One carrier joins each finger of a robot hand to the palm's frame and houses its worm drive. Points are (y, z) in mm from the knuckle axis: y to the back, z to the fingertip.
- Knuckle: 4 mm pivot in two bushes, 5 × 1.8. The finger's cheeks run outside, 12.4 apart.
- Coupling link: hub 8.2 wide, on a fixed 2 mm pin at (2.6, 3.8).
- Wheel: 5.6 wide, radius 7.5, on a fixed 3 mm axle at (−2, −12.8).
- Drive link: from a crank on the wheel up to the finger. Its fork is 10 wide, with eyes of radius 2 at (−6.2, −7) when the finger is open; the carrier's front edge stops them about 3° past open.
- Worm axis 10.5 behind the axle, leaning 25° backward toward the fingertip. Along it from the wheel's level: bush, 5 mm, at 3.5 to 5.5; bore 9.5 H7; M10 × 0.5 from −7.3 to −9.8; motor pilot, 10 mm, to −13.3.
- Frame face y = −5.5, z = −30.4 to −21.8.
- Back cover: its inside comes to y = 13.5 at z = −15. Stay within y = 13.3.
- Loads: 50 N backward at z = 74.5; 790 N between worm and axle.
- 8,000 a year.

Thin cheeks, a slanting housing and a foot in one strong piece, 8,000 times a year: I choose metal injection moulding in 42CrMo4, with a slide along the worm. Bearing seats, pin holes and threads are then cut in one jig, since the gears depend on their positions.

The carrier is 12 mm wide at the knuckle, to run inside the finger's cheeks. Its own cheeks stand 8.4 mm apart for the link's hub and are 1.8 thick, as long as the bushes. Lower down a slot 5.8 mm wide takes the wheel and leaves 3.1 mm on each side for the axle.

The foot is 13.6 mm wide and 8.2 long, with two M2 threads and two dowel holes. The 50 N tips it about its lower edge: 50 × 105 / 6 = 875 N, shared by two screws at 210 MPa each. Two gussets brace the foot against that moment. With a straight lower edge, the motor's clearance would leave the middle of the foot only 0.07 mm thick there, which moulding will not fill. So that edge has a notch 5 mm wide and 1 mm high in its middle; what remains is at least 0.55 mm thick, and the foot still bears on its lower edge on both sides of the notch. The worm's housing has a window at the back for grease.

The part in FreeCAD (millimetres):

```python
"""Knuckle carrier."""

import math
import FreeCAD as App
import Part
from FreeCAD import Vector

PRESS, RUN = 0.02, 0.03  # a reamed hole under or over its pin
LEAD_IN = 0.3  # the chamfer on a pin's end and at the mouth of its hole
PIN_D = 2
AXLE_D = 3
BUSH_D = 5
BUSH_PRESS = 0.03
MODULE = 0.6
WORM_PITCH_D = 7.8
TEETH = 22  # the wheels of the fingers and the thumb's swing
CENTRES = (MODULE * TEETH + WORM_PITCH_D) / 2
WHEEL_TIP = MODULE * (TEETH / 2 + 1)
THROAT = 0.3
WHEEL_W = 5.6
WHEEL_SLOT = WHEEL_W + 0.2
TIP_Z, WORM_ROOM_D, WORM_ROOM_Z, BORE_END = (3.5, 5.2), 9.5, 2.75, 7.4  # the bush at the worm's upper end, and the bore round it
WORM_SHELL_R, WORM_CAP = 5.9, [(5.9, 2.6), (3.5, 5.2), (2.9, 6.1)]  # a housing's outside, and over that bush: radius, z
NUT_D = 10
NUT_THREAD_Z = -7.3
NOSE_D, NOSE_FLAT, NOSE_Z, MOTOR_Z, MOTOR_SCREW_Z, MOTOR_SCREW_L = 10, 4.5, -9.8, -13.3, -11.3, 2.5  # the gearhead's pilot, with a flat for a set screw
MOTOR_D = 12
WHEEL_AT = (-2, -12.8)
WORM_LEAN = 25
ANCHOR_PIN = (2.6, 3.8)
CHEEK_IN, CHEEK_OUT, CHEEK_R, CHEEK_FLOOR = 4.2, 6, 3.7, -5
BOSS_BEVEL = (1.3, 30)  # on the anchor pin's boss: where it starts from the pin's axis, and its angle
CARRIER_BACK, GREASE_WINDOW = 13.3, (3, -0.8, 3.3)  # the worm lies open under the back shell: half width, from, to
FOOT_Y, FOOT_Z, FOOT_HALF, GUSSET_IN = -5.5, (-30.4, -22.2), 6.8, 5.2  # the carrier's seat on the frame, and the two gussets that brace it
FOOT_SCREW_AT, FOOT_DOWEL_AT, CARRIER_THREAD, CARRIER_DOWEL = (4, -24.4), (5, -28), 3.4, 1.9  # two of each
FOOT_NOTCH = (2.5, 1)  # in the foot's lower edge, where the motor's clearance would leave a feather edge: half width, height


def turned(point, angle, about=(0, 0)):
    a = math.radians(angle)
    y, z = point[0] - about[0], point[1] - about[1]
    return about[0] + y * math.cos(a) - z * math.sin(a), about[1] + y * math.sin(a) + z * math.cos(a)


def placed(shape, placement):
    return shape.transformed(placement.toMatrix())


def outline(*corners):
    """A flat face through corners (u, v) or (u, v, radius)."""
    ends, arcs = [], []
    for k, c in enumerate(corners):
        at, before, after = (Vector(p[0], p[1], 0) for p in (c, corners[k - 1], corners[(k + 1) % len(corners)]))
        r = c[2] if len(c) > 2 else 0
        if r:
            a, b = (before - at).normalize(), (after - at).normalize()
            half = a.getAngle(b) / 2
            start, end = at + a * (r / math.tan(half)), at + b * (r / math.tan(half))
            middle = at + (a + b).normalize() * (r / math.sin(half) - r)
            ends.append((start, end))
            arcs.append(Part.Arc(start, middle, end).toShape())
        else:
            ends.append((at, at))
            arcs.append(None)
    edges = []
    for k, arc in enumerate(arcs):
        if (ends[k - 1][1] - ends[k][0]).Length > 1e-6:
            edges.append(Part.LineSegment(ends[k - 1][1], ends[k][0]).toShape())
        if arc:
            edges.append(arc)
    return Part.Face(Part.Wire(edges))


def belt(*wheels):
    """The face inside a belt that runs anticlockwise round circles (u, v, radius)."""
    following = wheels[1:] + wheels[:1]
    spans = []
    for (u, v, r), (p, q, s) in zip(wheels, following):
        spans.append(math.atan2(q - v, p - u) - math.acos((r - s) / math.hypot(p - u, q - v)))

    def on(w, a):
        return Vector(w[0] + w[2] * math.cos(a), w[1] + w[2] * math.sin(a), 0)

    edges = []
    for k, w in enumerate(wheels):
        a, b = spans[k - 1], spans[k]
        sweep = (b - a) % math.tau
        edges.append(Part.Arc(on(w, a), on(w, a + sweep / 2), on(w, b)).toShape())
        edges.append(Part.LineSegment(on(w, b), on(following[k], b)).toShape())
    return Part.Face(Part.Wire(edges))


def across(face, x0, x1=None):
    """A side view (y, z), drawn out along x; with one size, to both sides."""
    x0, x1 = (-x0, x0) if x1 is None else (x0, x1)
    side = App.Placement(Vector(x0, 0, 0), App.Rotation(Vector(1, 1, 1), 120))
    return placed(face, side).extrude(Vector(x1 - x0, 0, 0))


def through(face, y0, y1):
    """A front view (x, z), drawn out along y."""
    front = App.Placement(Vector(0, y0, 0), App.Rotation(Vector(1, 0, 0), 90))
    return placed(face, front).extrude(Vector(0, y1 - y0, 0))


def revolved(*points):
    """A half section (radius, z), turned round the z axis."""
    corners = [Vector(r, 0, z) for r, z in points]
    return Part.Face(Part.makePolygon(corners + corners[:1])).revolve(Vector(0, 0, 0), Vector(0, 0, 1), 360)


def rod(d, start, way, length):
    return Part.makeCylinder(d / 2, length, Vector(*start), Vector(*way))


def cross_hole(d, at, half=12):
    return rod(d, (-half, *at), (1, 0, 0), 2 * half)


def cone(d0, d1, start, way, length):
    return Part.makeCone(d0 / 2, d1 / 2, length, Vector(*start), Vector(*way))


def mouth(d, start, way):
    """The lead-in of a hole, and room for the countersink before it."""
    return cone(d + 2 * (LEAD_IN + 1), d - 0.2, Vector(*start) - Vector(*way), way, LEAD_IN + 1.1)


def sunk(d, start, way, length):
    """A hole with a lead-in at its mouth."""
    return rod(d, start, way, length).fuse(mouth(d, start, way))


def led_in(d, at, half, both=False):
    """A cross hole with a lead-in at x = half, or on both sides."""
    return cross_hole(d, at).fuse([mouth(d, (s * half, *at), (-s, 0, 0)) for s in (1, -1)[:1 + both]])


def block(x0, x1, y0, y1, z0, z1):
    return Part.makeBox(x1 - x0, y1 - y0, z1 - z0, Vector(x0, y0, z0))


def oblong(u0, u1, v0, v1, r):
    return outline((u0, v0, r), (u1, v0, r), (u1, v1, r), (u0, v1, r))


LEAN = App.Rotation(Vector(1, 0, 0), -WORM_LEAN)
FINGER_WORM = App.Placement(Vector(0, *WHEEL_AT), LEAN) * App.Placement(Vector(0, CENTRES, 0), App.Rotation())


def worm_bore():
    """What a housing leaves free for bush, worm, nut and the gearmotor's pilot; each step ends in its drill's point."""
    top, seat, nut, room, tip = TIP_Z[1], (NOSE_D + RUN) / 2, NUT_D / 2, WORM_ROOM_D / 2, (BUSH_D - BUSH_PRESS) / 2
    bore = revolved((0, MOTOR_Z - 1), (seat + LEAD_IN + 1, MOTOR_Z - 1), (seat, MOTOR_Z + LEAD_IN), (seat, NOSE_Z), (nut, NOSE_Z), (nut, NUT_THREAD_Z), (room, NUT_THREAD_Z), (room, WORM_ROOM_Z),
                    (tip, WORM_ROOM_Z + 0.6 * (room - tip)), (tip, top), (2, top + 0.3), (2, BORE_END), (0, BORE_END))
    return bore.fuse(rod(2, (0, NOSE_FLAT, MOTOR_SCREW_Z), (0, 1, 0), 5))


def motor_room():
    return cone(MOTOR_D + 0.2, MOTOR_D + 0.9, (0, 0, MOTOR_Z), (0, 0, -1), 20)


def worm_shell():
    """The metal round that bore."""
    return revolved((0, MOTOR_Z), (WORM_SHELL_R, MOTOR_Z), *WORM_CAP, (0, WORM_CAP[-1][1]))


def in_worm(y, z):
    return turned((WHEEL_AT[0] + CENTRES + y, WHEEL_AT[1] + z), -WORM_LEAN, WHEEL_AT)


def carrier_slot():
    return [across(belt((*WHEEL_AT, WHEEL_TIP + THROAT + 0.25), (-5.2, -14.6, 7.4)), WHEEL_SLOT / 2), block(-WHEEL_SLOT / 2, WHEEL_SLOT / 2, -10, 3, -12, -4)]


def grease_window():
    half, low, high = GREASE_WINDOW
    return placed(through(oblong(-half, half, low, high, 0.8), 0, 9), FINGER_WORM)


def boss_bevels():
    """They let the anchor pin's boss pass the inner segment's round inside corners."""
    start, angle = BOSS_BEVEL
    inset = math.tan(math.radians(angle))
    wedges = [outline((s * CHEEK_OUT, start), (s * CHEEK_OUT, start + 1), (s * (CHEEK_OUT - inset), start + 1)) for s in (-1, 1)]
    return [placed(through(wedge, -2, 2), App.Placement(Vector(0, *ANCHOR_PIN), LEAN)) for wedge in wedges]


def make_knuckle_carrier():
    """The front edge of its cheeks stops the drive link's eyes about 3 degrees past open."""
    carrier = across(belt((0, 0, CHEEK_R), (0, -11.5, 4.1), (*ANCHOR_PIN, 2)), CHEEK_OUT)
    web = outline(in_worm(-CENTRES, -3.15), (-1.6, -16.5), (-1.6, FOOT_Z[1] - 3), in_worm(-5, MOTOR_Z), in_worm(0, MOTOR_Z), in_worm(0, WORM_CAP[0][1]), in_worm(-4.4, 6.1), (3.6, -4))
    carrier = carrier.fuse([cross_hole(6.4, WHEEL_AT, CHEEK_OUT), across(web, CHEEK_OUT)]).removeSplitter()
    carrier = carrier.cut(boss_bevels())

    cap = outline(*WORM_CAP, *((-x, z) for x, z in reversed(WORM_CAP)))
    carrier = carrier.fuse([placed(worm_shell(), FINGER_WORM), placed(through(cap, -6, 0), FINGER_WORM)]).removeSplitter()
    screw_boss = through(oblong(-2.2, 2.2, MOTOR_Z, 2 * MOTOR_SCREW_Z - MOTOR_Z + 0.4, 1.5), 0, NOSE_FLAT + MOTOR_SCREW_L + 0.2)  # boss for the set screw
    carrier = carrier.fuse(placed(screw_boss, FINGER_WORM))
    carrier = carrier.fuse(across(outline((FOOT_Y, FOOT_Z[0]), (-1.5, FOOT_Z[0]), (2.5, FOOT_Z[1]), (FOOT_Y, FOOT_Z[1])), FOOT_HALF))
    gusset = outline((FOOT_Y, FOOT_Z[1] - 0.3), (0, FOOT_Z[1] - 0.3), WHEEL_AT, (WHEEL_AT[0] - 3.15, WHEEL_AT[1] + 0.3))
    carrier = carrier.fuse([across(gusset, *sorted((s * GUSSET_IN, s * CHEEK_OUT))) for s in (-1, 1)]).removeSplitter()

    back = outline((-8, CARRIER_BACK - 3.4), (0, CARRIER_BACK + 0.3, 4), (8, CARRIER_BACK - 3.4), (8, 20), (-8, 20))
    back.translate(Vector(0, 0, -30))
    carrier = carrier.cut([placed(motor_room(), FINGER_WORM), grease_window(), back.extrude(Vector(0, 0, 25))])
    carrier = carrier.cut(block(-CHEEK_IN, CHEEK_IN, -10, 10, CHEEK_FLOOR, 10))
    carrier = carrier.cut(through(oblong(-FOOT_NOTCH[0], FOOT_NOTCH[0], FOOT_Z[0] - 1, FOOT_Z[0] + FOOT_NOTCH[1], 0.5), FOOT_Y - 1, FOOT_Y + 3))
    carrier = carrier.cut(carrier_slot())
    carrier = carrier.cut(placed(worm_bore(), FINGER_WORM))
    carrier = carrier.cut([led_in(BUSH_D - BUSH_PRESS, (0, 0), CHEEK_OUT, True), led_in(PIN_D - PRESS, ANCHOR_PIN, CHEEK_OUT), led_in(AXLE_D - PRESS, WHEEL_AT, CHEEK_OUT)])
    for s in (-1, 1):
        carrier = carrier.cut(rod(2, (s * FOOT_SCREW_AT[0], FOOT_Y, FOOT_SCREW_AT[1]), (0, 1, 0), CARRIER_THREAD))
        carrier = carrier.cut(sunk(PIN_D + RUN, (s * FOOT_DOWEL_AT[0], FOOT_Y, FOOT_DOWEL_AT[1]), (0, 1, 0), CARRIER_DOWEL + 0.3))
    return carrier.removeSplitter()


result = make_knuckle_carrier()
Part.show(result)
```
